- Holds an encoder's reading head beside a magnetic ring on a motor's shaft, and lets the fitter set the gap between them to 0.3 mm.
- Datum: the shaft's axis and the floor of a round well, 60 mm in radius. The shaft comes through the floor with 45 mm diameter.
- The ring is 48 mm in diameter and 10 mm wide. Its near face stands 4 mm above the floor.
- The head is 35 × 20 × 10 mm and must lie level with the ring. Two M3 × 10 screws, 28 mm apart and 37 mm above the axis, pass through it and reach 3.2 mm beyond its mounting face.
- The floor has two M4 threads, 58 mm apart, also 37 mm above the axis.
- The head weighs 25 g. The bearing beside it reaches an estimated 98 °C.
- Yearly need: 3,000.

A gap of 0.3 mm can't be left to the sum of casting, thread and head tolerances, so the head sits on a plate that slides.

The plate is laser-cut from 4 mm S235 and zinc-plated. Its thickness alone lifts the head from the floor to the ring's level. It also gives the M3 screws 3.2 mm of thread and keeps their tips 0.8 mm off the floor.

Two slots, 4.5 mm wide and 7.5 mm long, point towards the shaft. Round an M4 screw they allow 1.75 mm of travel each way. They lie 29 mm from the middle, outside the 35 mm head, so a key reaches the screws while a shim is in the gap.

The outline is 70 × 22 mm with 6 mm corners. Pushed fully outward, the corners still clear the well's wall by 1.5 mm. The inner edge is 26 mm from the axis, 3.5 mm clear of the turning shaft.

The model, in OpenSCAD:

```openscad
// Sensor plate. The origin is its middle, 37 mm above the shaft's axis; z = 0 lies on the well's floor, and y points away from the shaft.

$fn = 96;

WELL_Y = 436;
ENCODER_Y = 440;
READER_SCREWS = [28, 37];
SENSOR_PLATE = [70, 22];
SENSOR_SCREWS = [58, 37];

module rounded_rectangle(size, r) {
    offset(r = r)
        square([size[0] - 2 * r, size[1] - 2 * r], center = true);
}

module slot(length, d) {
    hull()
        for (y = [-length / 2, length / 2])
            translate([0, y])
                circle(d = d);
}

module plate() {
    linear_extrude(height = ENCODER_Y - WELL_Y)
        difference() {
            rounded_rectangle(SENSOR_PLATE, 6);
            for (side = [-1, 1]) {
                translate([side * SENSOR_SCREWS[0] / 2, 0])  // slots, to set the gap
                    slot(3, 4.5);
                translate([side * READER_SCREWS[0] / 2, 0])
                    circle(r = 1.5);
            }
        }
}

plate();
```
